- Job: the upright at each corner of a mobile robot's welded base frame. It joins the lower and upper frame members and supports the block that equipment on top bolts to.
- Heights are from the shop floor. Lower rail: 30 mm square tube, 195 to 225. Upper rail and cross tube: 30 mm square, 319 to 349, meeting the post at right angles.
- Above: a solid block, 30 mm square, with its underside at 324.
- Below, at 195: a round castor seat of 36 mm at the rear corners, a flat stop plate at the front ones.
- Load: 350 N downward, and 160 N sideways at the top when a towed cart pulls with 640 N on four posts.
- Indoors, dry.
- 1,200 a year.

The post only has to fill the corner between members that are already 30 mm wide, so I use the same section: 30 × 30 × 3 mm square tube in S235, with 4 mm outside corners. Its faces then lie flush with the rails and the block, and every joint is a plain weld.

It is sawn square to 129 mm, from 195 to 324. The top end reaches 5 mm past the underside of the upper members, so they can be welded to the post as well as to the block.

Strength does not set the wall. Between the rails 94 mm is free; 160 N bends it with about 160 × 47 = 7.5 N m, which is 3 MPa. The 3 mm wall gives the welds enough metal. There are no holes: everything else at the corner is welded on.

CAD program (build123d, mm):

```python
"""Corner post."""

import functools
from build123d import *

DECK_Z = 352
TUBE, TUBE_WALL, TUBE_R = 30, 3, 4
LOWER_RAIL_Z = 210
FRAME_FOOT_Z = LOWER_RAIL_Z - TUBE / 2
BLOCK_H, MODULE_Z = 30, DECK_Z + 2  # the corner blocks stand proud of the deck, so that a module bears on steel


def level(z):
    return Plane.XY.offset(z)


def tube_section(width, height, wall, radius):
    with BuildSketch(mode=Mode.PRIVATE) as section:
        RectangleRounded(width, height, radius)
        RectangleRounded(width - 2 * wall, height - 2 * wall, radius - wall, mode=Mode.SUBTRACT)
    return section.sketch


FRAME_TUBE = (TUBE, TUBE, TUBE_WALL, TUBE_R)


@functools.cache
def make_corner_post():
    with BuildPart() as post:
        with BuildSketch(level(FRAME_FOOT_Z)):
            add(tube_section(*FRAME_TUBE))
        extrude(amount=MODULE_Z - BLOCK_H - FRAME_FOOT_Z)
    return post.part


result = make_corner_post()
```
